Guide rail of a window stay, screwed to the frame's jamb.

- Datum: s, up from the strut's pivot; heights from the jamb's face.
- Slider: T-shaped, wings 15.9 × 2, neck 9.5 wide, underside at 1.2. It covers s = 252 to 308 shut and must stop with its lower end at s = 171. Its friction pad pushes floor and lips apart with 60 N.
- Foot (strut's pivot): 24 long, 3.4 mm rivets at s = ±8. The pivot's rivet is set with a 5 mm punch from behind.
- End cap: tail from s = 345 to 365, 3.4 mm rivets at 350 and 360.
- Jamb: ST4.2 pan heads (8 × 3.1) at s = −19, 157 and 338; 5 mm wall screws at 30 and 322. Height must adjust by 1.5 each way.
- Room: 21 wide; links pass at height 5.
- Worst shove: 350 N down on the stop; 350 N up and 220 N across on the foot, 8 to 10 high.
- Damp; 60,000 a year.

At 60,000 a year one progressive die can pierce, emboss and fold the whole piece from 0.8 mm stainless 304, which stands the damp.

The channel is 18 × 4 mm and 390 mm long. Its lips leave a 10 mm mouth: wide enough for the 8 mm screw heads, narrow enough to hold the slider's wings. Heads on the floor reach 3.9 mm, below the links.

All screws lie outside the slider's run. Their holes are slots, 1.5 mm each way. The rivet holes are countersunk from behind, so that the track lies flat on the jamb, and a 5.5 mm hole lets the punch through.

The stop is a bridge pressed up from the floor. It stands 1.8 mm high and meets the slider's end over 1.4 mm, with no extra piece.

The thin floor is the weak spot: the worst shove on the foot is expected to yield it slightly at one rivet.

The model, in FreeCAD:

```python
"""Track. It lies along x from its lower end, so that x = s + 25; z is the height from the jamb's face.

Names that end in _Z, and slider_z, count up from the window's lower edge, where s = -260.
"""

from math import asin, cos, radians, sin, sqrt

import FreeCAD as App
import Part
from FreeCAD import Vector

FIXING_D = 5.5
JAMB_FIXINGS_Z = 100, 290, 582  # the upper two also go through the stay's track, beside its pivot and its cap
TRACK_L = 390
TRACK_W = 18
TRACK_H = 4
TRACK_T = 0.8
TRACK_MOUTH = 10
FOOT_Z, FOOT_TAIL, FOOT_SCREW = 260, 25, 19
FOOT_RIVETS = (-8, 8)
FOOT_BORE = 5.5
STRUT_L = 215
STRUT_KNEE = 145
BRACE_L = 115
STRUT_LEAD = 7
STRUT_SWING = 38  # the sash then stands at 46 degrees
TRACK_ADJUST = 1.5
SHOE_END = 8
STOP_L, STOP_W, STOP_H, STOP_SCREW = 4, 10, 1.8, 12  # a bridge, pressed up from the track's floor
CAP_RIVETS = (-15, -5)
CAP_SCREW = 27
TENON_HOLE = 3.5
TENON_SINK = 4.6
SCREW_HOLE = 4.4


def slider_z(swing):
    """Height of the brace's pivot on the slider when the strut has swung out so many degrees."""
    lean = asin(STRUT_LEAD / STRUT_L) + radians(swing)
    return FOOT_Z + STRUT_KNEE * cos(lean) + sqrt(BRACE_L**2 - (STRUT_KNEE * sin(lean)) ** 2)


TRACK_Z = FOOT_Z - FOOT_TAIL
CAP_Z = TRACK_Z + TRACK_L
STOP_Z = slider_z(STRUT_SWING) - SHOE_END - STOP_L / 2
TRACK_SCREWS_Z = FOOT_Z - FOOT_SCREW, STOP_Z - STOP_SCREW, CAP_Z - CAP_SCREW

TRACK_RIVETS = [TRACK_L + x for x in CAP_RIVETS] + [FOOT_TAIL + x for x in FOOT_RIVETS]
TRACK_SLOTS = [(z - TRACK_Z, SCREW_HOLE) for z in TRACK_SCREWS_Z] + [(z - TRACK_Z, FIXING_D) for z in JAMB_FIXINGS_Z if z > TRACK_Z]


def bar(width, height, z):
    """A bar as long as the track, with its underside at height z."""
    return Part.makeBox(TRACK_L, width, height, Vector(0, -width / 2, z))


def round_bar(shape, radius):
    """The bar with its four long edges rounded."""
    edges = [e for e in shape.Edges if abs(e.tangentAt(e.FirstParameter).x) > 0.9]
    return shape.makeFillet(radius, edges)


def stop(level):
    """The stop's trapezoid, standing at the given level."""
    half = STOP_W / 2
    x = STOP_Z - TRACK_Z - STOP_L / 2
    corners = [(-half, level), (half, level), (half - STOP_H, level + STOP_H), (STOP_H - half, level + STOP_H)]
    points = [Vector(x, y, z) for y, z in corners]
    return Part.Face(Part.makePolygon(points + points[:1])).extrude(Vector(STOP_L, 0, 0))


def slot(x, width):
    """A slot through the track's floor, long enough to adjust the track."""
    r, a = width / 2, TRACK_ADJUST
    outline = [
        Part.LineSegment(Vector(x - a, -r, 0), Vector(x + a, -r, 0)),
        Part.Arc(Vector(x + a, -r, 0), Vector(x + a + r, 0, 0), Vector(x + a, r, 0)),
        Part.LineSegment(Vector(x + a, r, 0), Vector(x - a, r, 0)),
        Part.Arc(Vector(x - a, r, 0), Vector(x - a - r, 0, 0), Vector(x - a, -r, 0)),
    ]
    return Part.Face(Part.Wire([c.toShape() for c in outline])).extrude(Vector(0, 0, TRACK_T))


def make_track():
    channel = round_bar(bar(TRACK_W - 2 * TRACK_T, TRACK_H - 2 * TRACK_T, TRACK_T), TRACK_T)
    track = round_bar(bar(TRACK_W, TRACK_H, 0), 2 * TRACK_T)
    track = track.cut(channel).cut(bar(TRACK_MOUTH, TRACK_H, TRACK_H / 2))
    track = track.fuse(stop(TRACK_T)).cut(stop(0))  # the slider's stop
    for x, width in TRACK_SLOTS:
        track = track.cut(slot(x, width))
    track = track.cut(Part.makeCylinder(FOOT_BORE / 2, TRACK_T, Vector(FOOT_TAIL, 0, 0)))
    for x in TRACK_RIVETS:
        track = track.cut(Part.makeCylinder(TENON_HOLE / 2, TRACK_T, Vector(x, 0, 0)))
        track = track.cut(Part.makeCone(TENON_SINK / 2, TENON_HOLE / 2, (TENON_SINK - TENON_HOLE) / 2, Vector(x, 0, 0)))
    return track.removeSplitter()


result = make_track()
Part.show(result)
```
